The rear gate of a drone's cargo cage is one 16 mm bar that swings 270 degrees by hand round a fixed, upright 20 mm anodised tube. Design the fitting that carries the bar on that tube. From the bar's axis, a fixed fitting's flat top lies 15 mm below and is there to rest on; the tube is free for 150 mm above, where a retaining collar can be set at any height. The bar ends 12 mm from the tube's axis. The latch is 372 mm from that axis and catches the gate's end if it droops no more than 7 mm. Dust and rain get in. One per aircraft, 40 a year.

Droop decides the shape. A sintered bore needs about 0.4 mm of play to turn freely with dust in it, and the gate tilts by that play over the sleeve's height. With 60 mm the far end drops 0.4 x 372 / 60 = 2.5 mm. A 30 mm sleeve would drop 5 mm and leave little of the latch's 7 for wear.

The sleeve starts 15 mm below the bar, on the fixed fitting, and so rises 45 mm above it. PA12 runs dry on anodised tube, so there is no bush to fit or grease. The bore is 20.4 mm in a 2.8 mm wall, flared at both ends. The bar is bonded 24 mm deep in a side socket. Forty a year come from the powder printer without tooling.

The model, in build123d:

```python
"""Gate hinge."""

from build123d import *

RIVET_HOLE = 3.3
TUBE_D = 20
BAR_D = 16
FITTING_WALL, FITTING_PLAY, FITTING_LEAD_IN = 3, 0.4, 1
RIVET_SEAT_R, RIVET_SEAT_D = 12.1, 7.5
TEE_H, TEE_FLOOR, TEE_L = 30, 12, 36
HINGE_H = 60
ON, UNDER = (Align.CENTER, Align.CENTER, Align.MIN), (Align.CENTER, Align.CENTER, Align.MAX)
FLIP = Rot(180, 0, 0)


def at(origin, z, x=None):
    return Plane(origin, x_dir=x, z_dir=z).location


def drilled(d, depth):
    Cylinder(d / 2, depth, align=UNDER, mode=Mode.SUBTRACT)


def mouth(d):
    """The lead-in of a sintered socket."""
    Cone(d / 2 - FITTING_LEAD_IN, d / 2 + FITTING_LEAD_IN, 2 * FITTING_LEAD_IN, align=UNDER, mode=Mode.SUBTRACT)


def rivet_seat():
    """A spot face and a hole in a fitting's ring, along z from the tube's axis."""
    with Locations((0, 0, RIVET_SEAT_R)):
        Cylinder(RIVET_SEAT_D / 2, FITTING_WALL, align=ON, mode=Mode.SUBTRACT)
        drilled(RIVET_HOLE, FITTING_WALL)


TUBE_BOSS_R, BAR_BOSS_R = TUBE_D / 2 + FITTING_WALL, BAR_D / 2 + FITTING_WALL


def bar_socket(start, floor, end, d=BAR_D, boss_r=BAR_BOSS_R):
    """A socket along x for a tube's end."""
    with Locations(at((end, 0, 0), (1, 0, 0))):
        Cylinder(boss_r, end - start, align=UNDER)
        drilled(d + FITTING_PLAY, end - floor)
        mouth(d + FITTING_PLAY)


def ring_bore(axis, length):
    """The way through a fitting that slides along a 20 mm tube; axis stands at the middle of its length."""
    with Locations(axis):
        Cylinder((TUBE_D + FITTING_PLAY) / 2, length, mode=Mode.SUBTRACT)
    with Locations(*[axis * end * Pos(0, 0, length / 2) for end in (Location(), FLIP)]):
        mouth(TUBE_D + FITTING_PLAY)


def tee(height, rivet=None, **socket):
    with BuildPart() as fitting:
        middle = Pos(0, 0, (height - TEE_H) / 2)
        with Locations(middle):
            Cylinder(TUBE_BOSS_R, height, rotation=(0, 0, 180))
        bar_socket(0, TEE_FLOOR, TEE_L, **socket)
        ring_bore(middle, height)
        if rivet:
            with Locations(rivet):
                rivet_seat()
    return fitting.part


result = tee(HINGE_H)
```
